A small air lift runs on an upright ball guide. The guide's rail needs a support that stands on an aluminium deck and holds it square.

Requirements, from the deck's top and the rail's mounting face:
- Rail 12 mm wide and 70 long, with M3 screws at heights 21, 46 and 71. It must be set upright without measuring.
- The guide's block runs 3 mm in front of the mounting face.
- The deck offers two M4 screws from below, 3.5 mm behind the face and 11 mm either side of the middle, and two 3 mm dowels, 4 mm behind it and 4.5 mm either side.
- Room: 84 mm high, 9 mm behind the face.
- Worst load: the lift's 80 N with one tip of the fork blocked, 81.5 mm behind the lift's axis and 74 mm beside it: 6.5 N m of bending and 5.9 N m sideways.
- Clean, dry air. 300 a year.

What counts here is squareness, so rail seat and foot are milled in one holding, from aluminium.

The block is 32 x 9 mm and 83 high, which stays 1 mm inside the room above and behind. The seat is 1 mm deep, so its shoulders stay 2 mm clear of the guide's block. It is 12.3 mm wide for the 12 mm rail. The rail is pressed against one shoulder while its screws are tightened, and that shoulder sets it upright; the other side stays free.

Behind the seat 8 mm remain. At a screw hole, 6.5 N m over 29 x 8 mm gives about 21 MPa and the sideways moment adds 4, low for 6061-T6. At the foot the bending, taken over half the thickness, pulls each M4 screw with about 720 N, and the sideways moment adds some 200 N to one. Two blind dowel holes fix the position on the deck.

CAD program (FreeCAD, mm):

```python
"""Lift stand. z = 0 is the deck's top and y = 0 the middle of the thickness, so the rail's mounting face lies at y = -3.5.
DECK_Z and RAIL_Z are heights above the product's underside."""

import FreeCAD as App
import Part
from FreeCAD import Vector

DOWN = Vector(0, 0, -1)
FRONT = Vector(0, -1, 0)
BOTH = (-1, 1)
PITCH = {2: 0.4, 2.5: 0.45, 3: 0.5, 4: 0.7, 5: 0.8, 6: 1, 8: 1.25}
DOWEL_D, REAM_STOCK = 3, 0.1  # ISO 2338 m6 pins in H7 holes
DOWEL_L = 12
DOWEL_DEPTH = DOWEL_L / 2 + 0.5
POST_H = 65
DECK_T = 12
DECK_Z = POST_H + DECK_T
RAIL_W = 12
RAIL_Z = 123
RAIL_PITCH = 25
GUIDE_RELIEF = 0.3  # the rail is pressed to its seat's left shoulder while it is screwed tight, and stands free on the right
STAND_W, STAND_T, STAND_H, STAND_SCREWS = 32, 9, 83, [(s * 11, 0) for s in BOTH]
RAIL_SEAT = 1
RAIL_SEAT_W = RAIL_W + GUIDE_RELIEF
STAND_DOWELS = [(s * 4.5, 0.5) for s in BOTH]


def level(points, z, about=(0, 0)):
    """Plan points round a centre, at a height."""
    return [Vector(about[0] + x, about[1] + y, z) for x, y in points]


def drill(shape, points, way, diameter, depth):
    """Holes into a face that looks along way."""
    return shape.cut([Part.makeCylinder(diameter / 2, depth, point, way * -1) for point in points])


def tap(shape, points, way, size, depth):
    """Blind threads, drilled two pitches deeper."""
    shape = drill(shape, points, way, size - PITCH[size], depth + 2 * PITCH[size])
    return drill(shape, points, way, size, depth)


def dowel_holes(shape, points, way, depth, diameter=DOWEL_D):
    """Blind reamed holes, drilled a little deeper."""
    shape = drill(shape, points, way, diameter - REAM_STOCK, depth + 0.6)
    return drill(shape, points, way, diameter, depth)


stand = Part.makeBox(STAND_W, STAND_T, STAND_H, Vector(-STAND_W / 2, -STAND_T / 2, 0))
stand = stand.cut(Part.makeBox(RAIL_SEAT_W, 2 * RAIL_SEAT, STAND_H, Vector(-RAIL_W / 2, -STAND_T / 2 - RAIL_SEAT, 0)))  # its left shoulder sets the rail upright
stand = tap(stand, level(STAND_SCREWS, 0), DOWN, 4, 10)
stand = dowel_holes(stand, level(STAND_DOWELS, 0), DOWN, DOWEL_DEPTH)
stand = drill(stand, [Vector(0, -STAND_T / 2, RAIL_Z - DECK_Z + k * RAIL_PITCH) for k in (-1, 0, 1)], FRONT, 3, STAND_T)

result = stand
Part.show(result)
```
